We want a cushion for the end stops of a robot's wrist joint. One lies in each end of an arc groove in an aluminium housing; a steel lug runs along the groove and hits it.

The groove has a mean radius of 31.5 mm, is 7 mm wide and 5.5 mm deep, and ends in half circles. The centres of these half circles lie 140.97 degrees either side of the middle position. The lug covers 30 degrees, is 6 mm wide, and reaches to 1 mm above the floor. It must first touch at 120.5 degrees.

The drive pushes with up to 19 N m. A crash at full speed may destroy the cushion, which is then replaced; ordinary contact may not. It must not stand out of the groove, and it has to stay put when the joint turns over. Needed: 3,000 a year.

Touching at 120.5 degrees leaves 140.97 - 15 - 120.5 = 5.47 degrees, so the flat nose stands 31.5 × sin 5.47° = 3 mm in front of the half circle's centre. The back is round, at 3.5 mm radius, and beds in the groove's end.

The peak force is 19 / 0.0315 = 600 N. Over the 6 by 4.5 mm that the lug meets, this is 22 MPa. Soft rubber would squeeze out, so I use a hard polyurethane, 64 Shore D.

Rubber-like materials keep their volume and need somewhere to go. The pad is therefore 6 mm wide in the 7 mm groove, with 0.5 mm on each side to bulge into. It is 5.5 mm high, flush with the housing.

The shape is injection moulded, with 1 degree of draft from the floor upwards. It is bonded in, which needs no screw where the lug strikes.

The model, in build123d:

```python
"""J5 buffer."""

from collections import namedtuple
from build123d import *

Stop = namedtuple("Stop", "joint radius width depth bearing sweep plate nose screw count")
STOP_5 = Stop("J5", 31.5, 7, 5.5, 90, 30, 12, 3, 3, 2)
STOP_PLAY = 1
stop = STOP_5

with BuildPart() as pad:
    with BuildSketch():
        Circle(stop.width / 2)
        Rectangle(stop.nose, stop.width, align=(Align.MIN, Align.CENTER))
        with Locations((stop.nose, 0)):
            Rectangle(3 * stop.width, stop.width - STOP_PLAY, align=(Align.MAX, Align.CENTER), mode=Mode.INTERSECT)
    extrude(amount=stop.depth, taper=1)

result = pad.part
```
